An antenna mast on a drone folds 80° to the rear, and this part is its hinge base on a 1.5 mm deck plate. Measured from the mast's axis and the deck's top, there are four M3 holes at 17 mm radius, 45° off the hinge line, and a 3.2 mm locating hole 5 mm to the front. The mast ends in a 3 mm thick tongue set 0.8 mm off centre, which turns on a 2 mm pin 11 mm up and whose square corner needs a stop 3 mm below the pin. A locking nut with a skirt of 10.1 mm bore and 12.6 mm outside comes down over the hinge and must seat 5 mm up. The antenna, 168 mm up, may be pushed with 14 N. Yearly need: 300.

The push makes 14 × 0.168 = 2.4 N m at the deck. The screws stand in rows 24 mm apart, so two of them share about 98 N, which is little for M3. Four toes, 6.4 mm wide and 2.5 mm thick, reach out to them and save the metal between.

I machine it from 6061 bar. The 10 mm stub fits the nut's skirt and is 14 mm tall, so the skirt overlaps it by 9 mm and holds the mast straight. A 12.6 mm shoulder at 5 mm is the nut's seat.

The slot is 3.1 mm wide and 0.8 mm off centre like the tongue, so a mast pinned in back to front stands 1.6 mm off the stub's axis, and its nut won't go down over the stub. Its floor, at 8 mm, is the upright stop. A 3 mm peg underneath drops into the locating hole and lets the foot onto the deck one way only, which keeps the compass's heading.

CAD program (build123d, mm):

```python
"""Rear mast foot."""

from build123d import *

M3_HOLE = 3.2
CLAMP_BOLT = 17
FOOT_T, FOOT_LEG_W, FOOT_HUB_D, REAR_TOES = 2.5, 6.4, 16, 45
FOOT_SEAT_D, FOOT_SEAT_Z = 12.6, 5  # the nut seats here
FOOT_PEG, FOOT_PEG_D, FOOT_PEG_H = (0, -5), 3, 1.2  # lets a foot onto the plate one way only
STUB_D, STUB_TOP, STUB_SLOT = 10, 14, 3.1
HINGE_Z = 11
HINGE_R = 3
HINGE_PIN = 2
TONGUE_X = 0.8
UP = (Align.CENTER, Align.CENTER, Align.MIN)
DOWN = (Align.CENTER, Align.CENTER, Align.MAX)


def section(points):
    """Half a turned section through points (radius, z), to revolve about Z."""
    return Plane.XZ * Face(Wire.make_polygon([(r, z, 0) for r, z in points]))


def foot_outline(toes):
    with BuildSketch() as outline:
        SlotCenterToCenter(2 * CLAMP_BOLT, FOOT_LEG_W, rotation=toes)
        SlotCenterToCenter(2 * CLAMP_BOLT, FOOT_LEG_W, rotation=toes + 90)
        fillet(outline.vertices().sort_by_distance((0, 0, 0))[:4], FOOT_HUB_D / 2)
    return outline.sketch


toes = REAR_TOES

r, seat = STUB_D / 2, FOOT_SEAT_D / 2
with BuildPart() as foot:
    extrude(foot_outline(toes), FOOT_T)
    revolve(section([(0, FOOT_T), (seat, FOOT_T), (seat, FOOT_SEAT_Z), (r, FOOT_SEAT_Z), (r, STUB_TOP - 0.5), (r - 0.5, STUB_TOP), (0, STUB_TOP)]), Axis.Z)
    with Locations((TONGUE_X, 0, HINGE_Z - HINGE_R)):
        Box(STUB_SLOT, 2 * STUB_D, STUB_TOP, align=UP, mode=Mode.SUBTRACT)
    with Locations((0, 0, HINGE_Z)):
        Cylinder(HINGE_PIN / 2, 2 * STUB_D, rotation=(0, 90, 0), mode=Mode.SUBTRACT)
    with PolarLocations(CLAMP_BOLT, 4, toes):
        Hole(M3_HOLE / 2)
    with Locations(FOOT_PEG):
        Cylinder(FOOT_PEG_D / 2, FOOT_PEG_H, align=DOWN)

result = foot.part
```
